- Job: the central plate of a 4 kg quadcopter; arms bolt up under it and the electronics stand on it.
- Datum: midway between the four rotors, x right, y to the nose.
- Four arms, 20 mm wide and 8 mm thick, 41° from x, held between this plate and a 3 mm clamp plate with the same ears, which shares their load. M4 bolts come from below at (±58.4, ±76.3) and (±35.8, ±56.6); their upper ends can't be reached later.
- M3 standoffs, 6 mm across: (±18, 86), (±18, 36), (±18, -66), (±11, -116).
- Board stack: M3 on a 30.5 mm square at the datum.
- Camera side plates: tabs 10 x 2 mm at (±10.5, 78), square-cornered.
- To be tied down: a capacitor 16 mm across and 28 mm long, which lies along the centre line with its middle at y = -53 and its tie at y = -45, and lead pairs at (±37.5, -36.5), 4.5 mm each left and 6.3 mm right.
- Hard landing, per arm: 1.8 kN up at the outer bolt, 1.6 kN down at the inner.
- Outdoors, dew. 300 a year.

Everything meets this plate in one plane, so a flat profile does the job: 3 mm 6061-T6, routed and black anodised, 217 mm long and about 145 mm wide. Routing cuts the outline and every hole without a dedicated tool.

The arm bolts can't be held from above, so their eight holes are 5.4 mm for self-clinching M4 nuts. The nuts' heads lie on the top face, and the landing load pulls them onto the plate instead of out of it. Ears 29 mm wide follow the arms to 9 mm beyond the outer bolts.

Alone, an ear would fail in a hard landing: 1.8 kN x 30 mm between the bolts is 54 Nm, and on (29 - 5.4) x 3² / 6 = 35 mm³ that gives about 1,500 MPa, where 6061-T6 yields at about 275 MPa. With the clamp plate it makes a sandwich, 11 mm between the plates' middles: 54 Nm / 11 mm = 4.9 kN along each plate, or 69 MPa in the 23.6 x 3 mm left beside the nut. An arm's two bolts must pass that force on, about 2.5 kN each, which is more than their grip alone can hold. So one arm must be loaded to 54 Nm at its inner bolt before the first batch, to show that the joint neither slips far nor bends the ears.

The camera slots are 2.1 x 10.1 mm, 0.1 mm over the tabs. A round cutter can't leave square corners, so a cross cut at each end frees the tab's corners. Pairs of 3.4 mm holes beside the capacitor and leads take cable ties; the same size serves all M3 screws. Four windows with 4 mm corners remove weight along the centre line.

The part in FreeCAD (millimetres):

```python
"""Main plate."""

import math
import FreeCAD as App
import Part
from FreeCAD import Vector

M3_CLEAR = 3.4
PRESS_NUT_HOLE = 5.4
SPAN = 390  # between neighbouring rotor axes
CORNERS = {"front left": (-1, 1), "front right": (1, 1), "rear right": (1, -1), "rear left": (-1, -1)}
ARM_ANGLE = 41  # from the x axis
OUTER_BOLT, INNER_BOLT = -181, -211  # along the arm, from the rotor axis
PLATE_T, THIN_T, PLATE_R = 3, 2, 5
WAIST = (84, 100)
EAR_W, EAR_END, EAR_L = 29, -172, 60
BODY_W, NOSE_Y = 50, 93
MAIN_TAIL = [(31, -60), (17, -124)]  # half width, y
NOSE_POSTS, FRONT_POSTS, REAR_POSTS, TAIL_POSTS = ([(-x, y), (x, y)] for x, y in ((18, 86), (18, 36), (18, -66), (11, -116)))
POSTS = NOSE_POSTS + FRONT_POSTS + REAR_POSTS + TAIL_POSTS
MAIN_WINDOWS = [(0, 0, 20, 20), (0, 78, 11, 18), (0, -72, 20, 12), (0, -110, 10, 12)]  # x, y, width, length
WINDOW_R = 4
STACK_PITCH = 30.5
STACK_SCREWS = [(sx * STACK_PITCH / 2, sy * STACK_PITCH / 2) for sx, sy in CORNERS.values()]
CAPACITOR_D = 16
CAPACITOR_Y = -53
CAMERA_W = 19
CAMERA_Y = 78
CHEEK_TAB = 10
CHEEK_PLAY = 0.1
CROSS_SLOT_L = 4.4
CHEEK_X = CAMERA_W / 2 + THIN_T / 2
TIE_T = 1
MAIN_LEAD_D, LEAD_D = 6.3, 4.5  # 8 and 12 AWG silicone wire
SIDE_RELIEF, SIDE_LEADS = (37.5, -36.5), {-1: LEAD_D, 1: MAIN_LEAD_D}  # a tie through two holes holds two leads side by side
RELIEF_HOLES = [(side * SIDE_RELIEF[0], SIDE_RELIEF[1] + sy * (d + TIE_T / 2)) for side, d in SIDE_LEADS.items() for sy in (-1, 1)]


def heading(corner):
    sx, sy = CORNERS[corner]
    return math.degrees(math.atan2(sy * math.sin(math.radians(ARM_ANGLE)), sx * math.cos(math.radians(ARM_ANGLE))))


def arm_place(corner):
    """On the rotor axis, x outward along the arm."""
    sx, sy = CORNERS[corner]
    return App.Placement(Vector(sx * SPAN / 2, sy * SPAN / 2, 0), App.Rotation(Vector(0, 0, 1), heading(corner)))


def point(place, x=0, y=0, z=0):
    return tuple(round(v, 3) for v in place.multVec(Vector(x, y, z)))


def mirrored(half):
    return half + [(-x, y) for x, y in reversed(half)]


OUTER_BOLTS, INNER_BOLTS = ([point(arm_place(c), along)[:2] for c in CORNERS] for along in (OUTER_BOLT, INNER_BOLT))


def block(x, y, w, l):
    """Plate-thick box centred on x, y."""
    return Part.makeBox(w, l, PLATE_T, Vector(x - w / 2, y - l / 2, 0))


def round_corners(shape, r):
    upright = [e for e in shape.Edges if abs(e.CenterOfMass.z - PLATE_T / 2) < 0.01]
    return shape.makeFillet(r, upright)


def windows(listed):
    return [round_corners(block(x, y, w, l), WINDOW_R) for x, y, w, l in listed]


def holes(places, d):
    return [Part.makeCylinder(d / 2, PLATE_T, Vector(x, y, 0)) for x, y in places]


def slot(x, y, length, w):
    """Round-ended slot along x."""
    r = w / 2
    a = length / 2 - r
    p1, p2 = Vector(x - a, y - r, 0), Vector(x + a, y - r, 0)
    p3, p4 = Vector(x + a, y + r, 0), Vector(x - a, y + r, 0)
    wire = Part.Wire([
        Part.LineSegment(p1, p2).toShape(),
        Part.Arc(p2, Vector(x + a + r, y, 0), p3).toShape(),
        Part.LineSegment(p3, p4).toShape(),
        Part.Arc(p4, Vector(x - a - r, y, 0), p1).toShape(),
    ])
    return Part.Face(wire).extrude(Vector(0, 0, PLATE_T))


def cheek_slots():
    """Cross cuts at their ends free the corners of the tabs."""
    w, l = THIN_T + CHEEK_PLAY, CHEEK_TAB + CHEEK_PLAY
    slots = []
    for x in (-CHEEK_X, CHEEK_X):
        crosses = [slot(x, CAMERA_Y + sy * (l - w) / 2, CROSS_SLOT_L, w) for sy in (-1, 1)]
        slots.append(block(x, CAMERA_Y, w, l).multiFuse(crosses).removeSplitter())
    return slots


def tie_holes(bundle, ys):
    return [(side * (bundle + TIE_T) / 2, y) for y in ys for side in (-1, 1)]


def waist_and_ears():
    ear = Part.makeBox(EAR_L, EAR_W, PLATE_T, Vector(EAR_END - EAR_L, -EAR_W / 2, 0))
    return block(0, 0, *WAIST).multiFuse([ear.transformed(arm_place(c).toMatrix()) for c in CORNERS])


body = Part.makeBox(BODY_W, NOSE_Y, PLATE_T, Vector(-BODY_W / 2, 0, 0))
tail_points = [Vector(x, y, 0) for x, y in mirrored([(MAIN_TAIL[0][0], 0), *MAIN_TAIL])[::-1]]
tail = Part.Face(Part.makePolygon(tail_points + tail_points[:1])).extrude(Vector(0, 0, PLATE_T))

plate = waist_and_ears().multiFuse([body, tail]).removeSplitter()
plate = round_corners(plate, PLATE_R)

cuts = windows(MAIN_WINDOWS) + cheek_slots()
cuts += holes(POSTS + STACK_SCREWS + RELIEF_HOLES + tie_holes(CAPACITOR_D, [CAPACITOR_Y + 8]), M3_CLEAR)
cuts += holes(OUTER_BOLTS + INNER_BOLTS, PRESS_NUT_HOLE)

result = plate.cut(cuts).removeSplitter()
Part.show(result)
```
